Design a rack that carries 12 capped sample tubes into an enclosed pipetting robot. The user slides it in from the front with one hand. Distances run forward from the face of a stop bar, heights up from the deck.

- Tubes: 17 mm diameter, 120 mm long, the lowest 22 mm tapered. The robot expects them on the lane's centre line, the first at 22 mm, then every 26 mm.
- Carried tubes pass at a height of 134 mm and must clear standing ones by 5 mm.
- The gripper may press on a tube with 12 N.
- The rack slides on the deck over a rib 10 mm wide and 6 mm high. The rib runs from the stop to 319 mm, its last 15 mm pointed. Lanes are 36 mm apart, all occupied.
- It must go in one way round only.
- A 6 mm magnet, flush in the stop at a height of 13.5 mm, holds it in place.
- The closed door is at least 450 mm from the stop.
- It is washed, wiped with ethanol and exposed to UV-C.
- Quantity: 800 a year.

Height decides the section. A 120 mm tube that must stay 5 mm below 134 mm can stand at most 9 mm above the deck. The rib's groove takes 6.5 mm of that, which leaves a 2.5 mm floor. Taken as a 10 mm wide strip across the groove, it sees about 3 MPa at 12 N: (12 x 10.4 / 4) / (10 x 2.5² / 6).

The holes are 17.25 mm wide and 40 mm deep, so 17 mm of each tube's straight part is held below the 1 mm countersink that leads it in. The body is 30 mm wide, 6 mm clear of its neighbour.

The groove has 0.2 mm of play on each side and flares to 15 mm at the rear to find the rib. At the front it is shut, so a reversed rack hits the rib. A 10 mm thick grip projects 42 mm there.

A countersunk hole in the rear face takes a steel screw for the magnet.

Acetal slides dry on the deck and takes washing and ethanol. UV-C ages it, so its life is to be tested. At 800 a year it is milled from block; so thick a section would sink if moulded.

The model, in OpenSCAD:

```openscad
// Rack. The stop's face is at y = 133 and the front lies towards -y; z = 0 is the deck.

$fn = 96;

LANE_Y = [-186, 133];
RIB_W = 10;
RIB_H = 6;
STOP_BAR = [12, 15];
KEEPER_Z = RIB_H + STOP_BAR[1] / 2;
RACK_W = 30;
RACK_H = 49;
PLACES = 12;
PLACE_Y = -175;
PLACE_PITCH = 26;
PLACE_D = 17.25;
PLACE_DEPTH = 40;

high = RACK_H;
d = PLACE_D;
depth = PLACE_DEPTH;

half = RIB_W / 2 + 0.2;
nose = LANE_Y[1];

grip = 5; // half its width
nose_r = 6;
grip_r = 4;
root_r = 9.5;
eps = 0.01;

function pm(half, middle = 0) = [middle - half, middle + half];

module field(x, y, radius = 0) {
    translate([x[0] + radius, y[0] + radius])
        if (radius > 0)
            offset(r = radius)
                square([x[1] - x[0] - 2 * radius, y[1] - y[0] - 2 * radius]);
        else
            square([x[1] - x[0], y[1] - y[0]]);
}

// 90 degree countersink, open at z = 0 and going down
module counter_sink_hole(r, sink_r, depth) {
    rotate_extrude()
        polygon([
            [0, -depth],
            [r, -depth],
            [r, r - sink_r],
            [sink_r + eps, eps],
            [0, eps]
        ]);
}

module plan() {
    hull() {
        field(pm(RACK_W / 2), [PLACE_Y - 18, PLACE_Y]);
        for (x = pm(RACK_W / 2 - nose_r))
            translate([x, nose - nose_r]) circle(nose_r);
    }
    field(pm(grip), [PLACE_Y - 60, PLACE_Y], grip_r); // the grip
    // fillets between the grip and the body
    difference() {
        field(pm(grip + root_r), [PLACE_Y - 18 - root_r, PLACE_Y - 17]);
        for (x = pm(grip + root_r))
            translate([x, PLACE_Y - 18 - root_r]) circle(root_r);
    }
}

// the groove is flared at the nose and shut at the grip, so the rack goes in one way only
module groove() {
    field(pm(half), [LANE_Y[0] - 3, nose + 10], 4.5);
    polygon([
        [-half, nose - 12],
        [half, nose - 12],
        [7.5, nose],
        [7.5, nose + eps],
        [-7.5, nose + eps],
        [-7.5, nose]
    ]);
}

module rack() {
    difference() {
        linear_extrude(high) plan();

        translate([0, 0, -eps])
            linear_extrude(RIB_H + 0.5 + eps) groove();

        for (k = [0 : PLACES - 1])
            translate([0, PLACE_Y + k * PLACE_PITCH, high])
                counter_sink_hole(d / 2, d / 2 + 1, depth);

        translate([0, nose, KEEPER_Z])
            rotate([-90, 0, 0])
                counter_sink_hole(1.5, 3.36, 9.5);
    }
}

rack();
```
